A player fine-tunes a violin string with this screw, by finger and thumb. It pushes down on a steel lever that the string presses up against it.

All depths are below the face on which the screw's head lands:
- Guide: an M2 x 0.4 thread from 1.7 to 7.2 mm deep. Above that its bore is a plain 2.15 mm.
- The screw's end must reach 14 mm deep with the head landed, and back off by 5.3 mm in use.
- The lever's surface tilts by up to 15° and slides across the screw's end.
- Load along the screw: 37 N in use, 57 N in an overload. With the head landed, the overload also pushes the end sideways with 14 N.
- Turning torque at most 0.04 N·m; grease is allowed.
- Neighbouring screws leave room for a head 7.8 mm across.

Sweaty hands are normal. 80,000 a year.

Grip and a smooth end matter most. The screw is turned from C360 brass rod that is already knurled, so the head needs no knurling of its own, and it is gold plated. The head is 6.8 mm across and 1.9 mm high, with 28 straight teeth and 0.3 mm chamfers to spare the fingers.

The shank is 14 mm long, as the depth demands. Its tip is a 0.8 mm radius, which keeps a round contact on the lever as it tilts and slides. The top 1.2 mm has no thread, for the die's run-out. That neck enters the plain bore and ends 0.5 mm short of the guide's thread, so the head can land.

The sideways push decides the strength: 14 N at 6 mm from the guide bends the 1.5 mm thread core to about 250 MPa. With some 30 MPa of compression that makes about 280, against a yield near 310. It holds, without much in hand.

The part in FreeCAD (millimetres):

```python
"""Thumbscrew."""

import math

import FreeCAD as App
import Part
from FreeCAD import Vector

KNOB_D, KNOB_H, KNOB_CHAMFER = 6.8, 1.9, 0.3
SCREW_D = 2
SCREW_L, TIP_R = 14, 0.8
KNURL_TEETH = 28
KNURL_DEPTH = 0.25


def knurl(d):
    """Corners of a straight knurl, with a flat on each tooth."""
    tooth = ((0, d / 2 - KNURL_DEPTH), (0.33, d / 2), (0.67, d / 2))
    corners = []
    for k in range(KNURL_TEETH):
        for part, r in tooth:
            angle = math.radians((k + part) * 360 / KNURL_TEETH)
            corners.append(Vector(r * math.cos(angle), r * math.sin(angle), 0))
    return corners


corners = knurl(KNOB_D)
outline = Part.makePolygon(corners + corners[:1])
knob = Part.Face(outline).extrude(Vector(0, 0, KNOB_H))

# 45 degree cones chamfer the two ends of the knurl
end_r = KNOB_D / 2 - KNOB_CHAMFER
knob = knob.common(Part.makeCone(end_r, end_r + KNOB_H, KNOB_H))
knob = knob.common(Part.makeCone(end_r + KNOB_H, end_r, KNOB_H))

tip_mid = TIP_R * math.sqrt(0.5)
tip = Vector(0, 0, -SCREW_L)
tip_edge = Vector(TIP_R, 0, TIP_R - SCREW_L)
sides = Part.makePolygon([
    tip,
    Vector(0, 0, 0),
    Vector(SCREW_D / 2, 0, 0),
    Vector(SCREW_D / 2, 0, SCREW_D / 2 - SCREW_L),
    tip_edge,
])
tip_arc = Part.Arc(tip_edge, Vector(tip_mid, 0, TIP_R - SCREW_L - tip_mid), tip)
profile = Part.Wire(sides.Edges + [tip_arc.toShape()])
shank = Part.Face(profile).revolve(Vector(0, 0, 0), Vector(0, 0, 1), 360)

result = knob.fuse(shank).removeSplitter()
Part.show(result)
```
